Five wires, three of 2.4 mm and two of 1.5 mm, leave a motor through a milled hole in its aluminium wall, and the edge would cut their insulation in time. Line that hole. It is 18 mm square with 3.5 mm corner radii. The outer face is flat; the inside is a bore of 120.5 mm, so the wall is 4.6 mm thick on the centreline and 5.2 mm at the two sides.

Above the wall there is a space 20 mm wide that ends 10 mm behind the hole's centre. A small plug, 5.6 x 4.5 x 9 mm, must also pass through. The liner goes in from outside by hand, without glue or tools, and has to stay put under vibration at up to 100 C. It doesn't have to seal. We fit 20,000 a year.

Rubber can be pushed in and then hold itself, so this is a one-piece NBR moulding. A flange 1 mm thick rests on the outer face and overlaps the hole by 0.8 mm. That makes it 19.6 mm wide, inside the 20 mm available.

The neck fills the hole and is 5.3 mm long, just over the thickest wall. Below it a barb stands out 0.5 mm and tapers over 1.2 mm, so it folds in on the way down and catches under the wall. On the centreline, where the wall is thinner, the guard has about 0.7 mm of slack; the two sides hold it.

Walls of 1 mm leave a 16 mm square opening, ample for the plug and the wires. The upper inner edge, where the wires bend over, is rounded to 0.8 mm. The barb is small enough to be stripped out of a mould that parts under the flange.

CAD program (FreeCAD, mm):

```python
"""Lead guard. Lines the housing's window: a flange on top, at z = 0, and a barb under the wall."""

import FreeCAD as App
import Part
from FreeCAD import Vector

WINDOW_W, WINDOW_FROM, WINDOW_TO, WINDOW_R = 18, 121, 139, 3.5  # way for the leads
GUARD_WALL, GUARD_NECK = 1, 5.3


def window_wire(grow, z):
    """The housing's window, so much larger all round."""
    x = WINDOW_W / 2 - WINDOW_R
    y = (WINDOW_TO - WINDOW_FROM) / 2 - WINDOW_R
    centres = [(x, y), (-x, y), (-x, -y), (x, -y)]
    arcs = [
        Part.makeCircle(WINDOW_R + grow, Vector(cx, cy, z), Vector(0, 0, 1), 90 * i, 90 * i + 90)
        for i, (cx, cy) in enumerate(centres)
    ]
    edges = []
    for arc, following in zip(arcs, arcs[1:] + arcs[:1]):
        edges += [arc, Part.makeLine(arc.Vertexes[-1].Point, following.Vertexes[0].Point)]
    return Part.Wire(edges)


def window_prism(grow, z, height):
    return Part.Face(window_wire(grow, z)).extrude(Vector(0, 0, height))


flange = window_prism(0.8, 0, GUARD_WALL)
neck = window_prism(0, 0, -GUARD_NECK)
barb = Part.makeLoft([window_wire(0.5, -GUARD_NECK), window_wire(-0.1, -GUARD_NECK - 1.2)], True, True)
guard = flange.multiFuse([neck, barb])
guard = guard.cut(window_prism(-GUARD_WALL, GUARD_WALL, -GUARD_NECK - 3)).removeSplitter()

# the opening's edge on top of the flange
inner = WINDOW_W / 2 - GUARD_WALL
rim = [
    e for e in guard.Edges
    if abs(e.CenterOfMass.z - GUARD_WALL) < 0.01
    and max(abs(e.CenterOfMass.x), abs(e.CenterOfMass.y)) < inner + 0.01
]
guard = guard.makeFillet(0.8, rim)

result = guard
Part.show(result)
```
